Design the lower housing of an eight-computer switch, fixed between two rack rails. Datum: middle of the rear face, at the floor's underside; x sideways, y forward, z up, in mm.

- Ten HD15 sockets from x 184 at 37.1 pitch, z 12.85; one HD15 plug at x -149.9, z 29.45; jack screws 24.99 apart. USB socket at x -178.6, z 26.8. Reset button, pressed with a pin through the rear panel, at x -191.5, z 9.9.
- Mains lead with moulded plug; its bush has a 13 wide neck at x -112.8, z 32.5.
- Main board underside at z 5, M3 fixing holes at (±60, 104), (±180, 104), (-184, 44) and (-134, 44). Supply underside at z 8, holes 69.85 x 44.45 about (-70, 170).
- Rail screws, M3 from below: x ±196, y 28 and 210.
- A separate cover closes top and front; its roof's underside is at z 38.9.
- Cable-arm pivot: (120, 252).
- Drawer arms slide past at x ±205.
- Plugs are pushed in and screwed by hand. All metal must be earthed.
- 3,000 a year.

The sockets and their board need one firm reference, so floor, sides and rear panel are a single blank of 1.2 mm galvanised steel, punched and bent. Powder coat covers it except at the seams, where bare zinc makes the earth contact.

The case is 407 mm wide, which leaves 1.5 mm a side clear of the moving arms. Screws through the side walls are therefore countersunk. The rear panel's top turns in by 12 mm, which stiffens the edge above the sockets and gives the cover a seat.

The bush's notch is open at the top, because the moulded plug cannot pass through a closed hole. A tongue of the floor runs out to y 262 to carry the cable-arm pivot, with 2 mm reliefs beside it where the front lip is interrupted. Extruded, tapped collars give the M3 screws 2.3 mm of thread in thin sheet.

The part in CadQuery (millimetres):

```python
"""Case. Floor, side walls and rear panel, whose top is turned in and screwed to the cover.

The origin lies 1.5 below the brief's datum, at the underside of the rails, so each z here is 1.5 more than in the brief.
"""

import cadquery as cq

SIDES = (1, -1)

T = 1.2
RAIL_T = 1.5
PCB_T = 1.6
M3 = 3
M3_CLEAR = 3.4
M4 = 4
POST_D = 4.2
SINK_HOLE = 3.6
SINK_D = 5.1
COLLAR_H = 1.1
RELIEF = 2
NEST = 0.3  # between bent pieces that lie one in the other; those faces are left bare of the coat
HEIGHT = 43.4
CASE_X, CASE_L, CASE_Z, CASE_TOP, CASE_WALL, RETURN_X = 203.5, 237, RAIL_T, HEIGHT - RAIL_T - NEST, 39.3, 190
RETURN_W = 12
CASE_LIP = 14
BOARD_POST = 5
SPACER_L = 15
BOARD_Z = CASE_Z + BOARD_POST
UPPER_Z = BOARD_Z + PCB_T + SPACER_L
DSUB_FLANGE = (30.8, 12.5)
JACK_PITCH = 24.99
DSUB_CUTOUT = (20.5, 11.4)
USB_MOUTH = (14.4, 7)
USB_X = -178.6
PORT_1_X, PORT_PITCH, PORTS = 184, 37.1, 8
*PORT_X, MONITOR_X, CHAIN_X = [PORT_1_X - i * PORT_PITCH for i in range(PORTS + 2)]
PORT_Z, FIRMWARE_Z, USB_Z = BOARD_Z + PCB_T + DSUB_FLANGE[1] / 2, UPPER_Z + PCB_T + DSUB_FLANGE[1] / 2, UPPER_Z + PCB_T + 3.6
SOCKETS = [(x, PORT_Z) for x in (*PORT_X, CHAIN_X)]
MONITOR, FIRMWARE = (MONITOR_X, PORT_Z), (CHAIN_X, FIRMWARE_Z)
RESET, RESET_D, EARTH_SCREW = (-191.5, 11.4), 2.5, (-193.3, 33.2)
CORD_Z = 34
CORD_NECK = (13, 10.6)
CORD_BUSH = 17
SUPPLY = (-70, 170)
SUPPLY_HOLES = (69.85, 44.45)
EARTH_STUD = (-160, 150)
CASE_SCREW_XY = [(s * 196, y) for s in SIDES for y in (28, 210)]
COVER_SCREWS = [(x, 9) for x in (-175, -60, 60, 175)]
RETURN_SCREWS = [(x, 7.5) for x in (-178, -128, -97, -28, 41, 110, 178)]
SKIRT_SCREWS = [(y, 33) for y in (20, 85, 150, 215)]
BOARD_HOLES, SPACER_HOLES = [(x, 104) for x in (-180, -60, 60, 180)], [(-184, 44), (-134, 44)]
SUPPLY_XY = [(SUPPLY[0] + a * SUPPLY_HOLES[0] / 2, SUPPLY[1] + b * SUPPLY_HOLES[1] / 2) for a in SIDES for b in SIDES]
LINK_X = 120
LUG_W = 24
LUG_L = 10
CASE_PIVOT = (LINK_X, 252)
CASE_BOND = (150, 160)


def block(x, y, z):
    """A box between two values on each axis."""
    centre = tuple(sum(pair) / 2 for pair in (x, y, z))
    return cq.Workplane("XY", origin=centre).box(*(abs(b - a) for a, b in (x, y, z)))


def collars(body, plane, origin, points, d=M3):
    """Extruded and tapped holes, on the inner face of the sheet; an M3 breaks before its 2.3 of thread strips."""
    collar = cq.Workplane(plane, origin=origin).pushPoints(points).circle((d + T) / 2).extrude(COLLAR_H)
    thread = cq.Workplane(plane, origin=origin).pushPoints(points).circle(d / 2).extrude(2 * T, both=True)
    return body.union(collar).cut(thread)


half, wall, top = CASE_X - 2 * T, CASE_L - T, CASE_TOP - T
lug, cord = (LINK_X - LUG_W / 2, LINK_X + LUG_W / 2), [MONITOR_X + s * (CORD_BUSH + 1) / 2 for s in SIDES]

# Rear panel with its return, floor and front lip
case = (
    block((-half, half), (0, wall), (CASE_Z, top)).edges("|X").fillet(2 * T)
    .cut(block((-half, half), (T, wall - T), (CASE_Z + T, top - T)).edges("|X").fillet(T))
    .cut(block((-half, half), (RETURN_W, wall), (CASE_LIP, top)))
)
for x in ((-half, -RETURN_X), cord, (RETURN_X, half)):
    case = case.cut(block(x, (0, RETURN_W), (top - 2 * T, top)))
for s in SIDES:
    case = case.union(block((s * (RETURN_X + RELIEF), s * CASE_X), (0, T), (CASE_Z + 2 * T + NEST, CASE_WALL)))

# Side walls
span = (2 * T, wall - 2 * T)
skirt = (
    block((-CASE_X, CASE_X), span, (CASE_Z, CASE_WALL)).edges("|Y and <Z").fillet(2 * T)
    .cut(block((-CASE_X + T, CASE_X - T), span, (CASE_Z + T, CASE_WALL)).edges("|Y and <Z").fillet(T))
)
case = case.union(skirt)

# Lug
case = (
    case.cut(block((lug[0] - RELIEF, lug[1] + RELIEF), (wall - 3 * T, wall), (0, HEIGHT)))
    .union(block(lug, (wall - 3 * T, CASE_PIVOT[1] + LUG_L), (CASE_Z, CASE_Z + T)))
)

# Openings in the rear panel
# The outline of a D-sub shell, wide side up
d_shape = (
    cq.Sketch()
    .trapezoid(DSUB_CUTOUT[0] + 0.8, DSUB_CUTOUT[1], 80, angle=180)
    .vertices()
    .fillet(DSUB_CUTOUT[1] / 3.5)
)
dsubs = [*SOCKETS, MONITOR, FIRMWARE]
neck_z = CORD_Z - CORD_NECK[1] / 2
case = (
    case.cut(cq.Workplane("XZ").pushPoints(dsubs).placeSketch(d_shape).extrude(-T))
    .cut(cq.Workplane("XZ").pushPoints(dsubs).slot2D(JACK_PITCH + M3_CLEAR, M3_CLEAR).extrude(-T))
    .cut(cq.Workplane("XZ").center(USB_X, USB_Z).rect(USB_MOUTH[0] + 0.7, USB_MOUTH[1] + 0.7).extrude(-T))
    .cut(block((MONITOR_X - CORD_NECK[0] / 2, MONITOR_X + CORD_NECK[0] / 2), (0, T), (neck_z, neck_z + HEIGHT)))
    .cut(cq.Workplane("XZ").pushPoints([RESET]).circle(RESET_D / 2).extrude(-T))
)

# Holes in the floor
posts = BOARD_HOLES + SPACER_HOLES + SUPPLY_XY + [CASE_PIVOT]
case = (
    case.cut(cq.Workplane("XY", origin=(0, 0, CASE_Z)).pushPoints(posts).circle(POST_D / 2).extrude(T))
    .cut(cq.Workplane("XY", origin=(0, 0, CASE_Z)).pushPoints([EARTH_STUD, CASE_BOND]).circle(M4 / 2).extrude(T))
)

# Countersinks in the side walls
case = (
    case.copyWorkplane(cq.Workplane("YZ", origin=(CASE_X, 0, 0)))
    .pushPoints(SKIRT_SCREWS)
    .cskHole(SINK_HOLE, SINK_D, 90, depth=2 * T)
)
case = (
    case.copyWorkplane(cq.Workplane("ZY", origin=(-CASE_X, 0, 0)))
    .pushPoints([(z, y) for y, z in SKIRT_SCREWS])
    .cskHole(SINK_HOLE, SINK_D, 90, depth=2 * T)
)

# Tapped collars, all on the inside
case = collars(case, "XY", (0, 0, CASE_Z + T), CASE_SCREW_XY)
case = collars(case, "XZ", (0, wall - T, 0), COVER_SCREWS)
case = collars(case, "YX", (0, 0, top - T), [(y, x) for x, y in RETURN_SCREWS])
case = collars(case, "ZX", (0, T, 0), [EARTH_SCREW[::-1]], M4)

result = case
```
